- Last gear before the reducer that bends a robot's wrist.
- Datum: a shoulder on the reducer's input shaft; distances run outward.
- The shaft is 24 mm, ends at 15.5 mm, and has an 8 mm key and an M8 thread in its end.
- An idler drives it at equal speed: module 2, 78 teeth, 20° pressure angle, teeth from 0 to 17 mm, centre distance 156 mm.
- A ball bearing in the cover, 40 mm bore and 7 mm wide, must be carried from 21 to 28 mm.
- Room: the reducer's end lies 2 mm behind the datum, the cover's inner face at 21 mm, and the floor of the bearing's pocket at 30.4 mm.
- It must go on by hand, as no press force may pass through the bearings.
- Peak 41 N·m, 1,425 rpm, in grease; it reverses all day.
- 1,500 a year.

Equal speed with a 78-tooth idler means 78 teeth here too, 160 mm over the tips. The rim is 17 mm wide to match. At the peak the teeth carry 41 / 0.078 = 525 N, only about 36 MPa at the root, so wear and noise decide the steel. I use 16MnCr5: turned, hobbed, case-hardened, then ground on seats and flanks. The tooth thickness leaves 0.14 mm of backlash in the mesh.

The 24 mm bore slides on the shaft, and a keyway drives it. The key stands 3 mm out of the shaft, so its flank sees about 3,400 N / (3 × 15) = 76 MPa.

A hub grows from the outer side: 44 mm as the bearing's shoulder, then a 40 mm seat. The seat is 0.012 mm over size, so the bearing is pressed onto it by its inner ring before the gear goes on the shaft; its outer ring then slides into the cover. It is hollowed to 32 mm, so that an M8 end screw and its washer sit inside the bearing. The bore is 16 mm long, 0.5 more than the shaft, so the screw draws the gear against the shoulder.

The model, in CadQuery:

```python
"""Bend gear."""

import math
import cadquery as cq

SIDES = (-1, 1)  # right, left
LEAD_IN = 0.8
SEAT_FIT = 0.012


def polar(radius, angle):
    return radius * math.cos(math.radians(angle)), radius * math.sin(math.radians(angle))


BACKLASH = 0.07  # off each tooth as ground: 0.14 a mesh


def flank(module, teeth, radius):
    """Half the angle that a 20 degree involute tooth spans at this radius."""
    base = module * teeth / 2 * math.cos(math.radians(20))
    roll = [math.tan(a) - a for a in (math.radians(20), math.acos(min(base / radius, 1)))]
    return math.degrees((math.pi * module / 2 - BACKLASH) / (module * teeth) + roll[0] - roll[1])


def tooth_gaps(module, teeth, start, end):
    """What the hob takes from a blank; a tooth stands on +x."""
    pitch = module * teeth / 2
    root, tip = pitch - 1.25 * module, pitch + 1.1 * module
    right, left = [
        [polar(r, 180 / teeth + s * (180 / teeth - flank(module, teeth, r))) for r in (root, (root + tip) / 2, tip)]
        for s in SIDES
    ]
    gap = (
        cq.Workplane("XY", origin=(0, 0, start))
        .moveTo(*right[0])
        .threePointArc(right[1], right[2])
        .lineTo(*left[2])
        .threePointArc(left[1], left[0])
        .close()
        .extrude(end - start)
        .val()
    )
    return cq.Workplane("XY").polarArray(0, 0, 360, teeth).eachpoint(lambda loc: gap.moved(loc))


def keyway(width, reach, start, end):
    return cq.Workplane("XY", origin=(0, 0, start)).box(reach, width, end - start, centered=(False, True, False))


BEND_SHAFT = 24
BEND_GRIP = 16
WRIST_BEARING = (40, 52, 7)  # bore, d, width
IDLER_TEETH = (2, 78, 0, 17)  # module, teeth, start, end
BEND_KEYWAY = (8, 15.3, 0, BEND_GRIP)  # width, reach, start, end: DIN 6885, toward +x

bore = BEND_SHAFT / 2
seat = (WRIST_BEARING[0] + SEAT_FIT) / 2
outside = [
    (80 - LEAD_IN, 0), (80, LEAD_IN), (80, 17 - LEAD_IN), (80 - LEAD_IN, 17),
    (22, 17), (22, 21 - LEAD_IN), (22 - LEAD_IN, 21),
    (seat, 21), (seat, 28 - LEAD_IN), (seat - LEAD_IN, 28),
]
inside = [
    (bore + LEAD_IN, 0), (bore, LEAD_IN), (bore, BEND_GRIP - LEAD_IN), (bore + LEAD_IN, BEND_GRIP),
    (16, BEND_GRIP), (16, 28 - LEAD_IN), (16 + LEAD_IN, 28),
]
blank = cq.Workplane("XZ").polyline(outside + inside[::-1]).close().revolve(360, (0, 0), (0, 1))

result = blank.cut(tooth_gaps(*IDLER_TEETH)).cut(keyway(*BEND_KEYWAY))
```
